A small safety brake clamps a wheel between two friction facings, and one of these discs backs each facing, turning with the shaft so that all slip happens at the facings. The shaft is 24.96 mm in diameter with two flats 24 mm apart; each facing covers 25.2 to 40 mm diameter, springs press the stack with 135 N on a ring of 26 to 35 mm diameter, and each disc passes on 0.77 N m at up to 3,000 rpm, dry. A stop pin comes in to 20.8 mm from the axis and must not touch it; 9,000 are needed a year.

Torque enters through two short flats. Each is only 6.9 mm long, so the corners bear about 3.4 mm from its middle: 0.77/(2 × 0.0034) = about 110 N apiece on a thin edge. Soft sheet would be beaten out there, so the disc is laser-cut from hard spring steel strip, 0.76 mm thick. The strip is flat as bought, and no forming follows.

The hole is a 25.2 mm circle cut off by flats 24.15 mm apart. That is 0.15 mm of play, so the disc slides along the shaft and follows the facing as it wears.

The outside is 40 mm. It supports the whole facing and stays 0.8 mm clear of the stop pin.

The model, in OpenSCAD:

```openscad
// Large pressure plate.

$fn = 96;

PRESSURE_PLATE = 0.76;
BRAKE_STROKE = 3;
TAIL_PLAY = 0.2;
FLATS_PLAY = 0.15;
tail = 25;
flats = 24;
wheel = 46;
wheel_root = wheel - 2 * BRAKE_STROKE;

module eye() {
    intersection() {
        circle(d = tail + TAIL_PLAY);
        square([flats + FLATS_PLAY, 2 * tail], center = true);
    }
}

module plate() {
    linear_extrude(PRESSURE_PLATE)
        difference() {
            circle(d = wheel_root);
            eye();
        }
}

plate();
```
